A hobby servo needs a type label on one wide side of its case.

- The face belongs to one case part of clear ABS: 20 mm long with 0.6 mm corner radii, and 8.5 mm high between two seams.
- The case is opened for repair, so the label must not tie two parts together.
- The servo slides into a cut-out only 0.3 mm wider than its body, and the label goes in with it.
- Outdoor use, greasy fingers, case warm from the motor.
- It is applied by hand at the end of the line, 200,000 a year.

The label has to survive grease and warmth and take almost none of the 0.3 mm gap. Self-adhesive PET film of 0.05 mm does both, where paper would soak and scuff.

It is die cut to 13.5 x 7.3 mm. A label placed by hand can be out by about 0.5 mm, and the height leaves 0.6 mm to each seam, so that the case opens without cutting the label. A height of 8.2 mm would leave only 0.15 mm: many labels would lap a seam by some 0.35 mm and tie two case parts together. The length stays well inside the flat part of the face, away from the rounded corners where film would lift. The label's own corners are rounded to 0.2 mm, because a sharp corner is the first to peel when the servo is pushed into its mount.

The part in CadQuery (millimetres):

```python
"""Label."""

import cadquery as cq

FILM_T = 0.05
LABEL_L = 13.5
LABEL_H = 7.3  # 0.6 short of each seam, as it is placed by hand
LABEL_R = 0.2

label = (
    cq.Workplane("XY")
    .rect(LABEL_L, LABEL_H)
    .extrude(FILM_T)
    .edges("|Z")
    .fillet(LABEL_R)
)

result = label
```
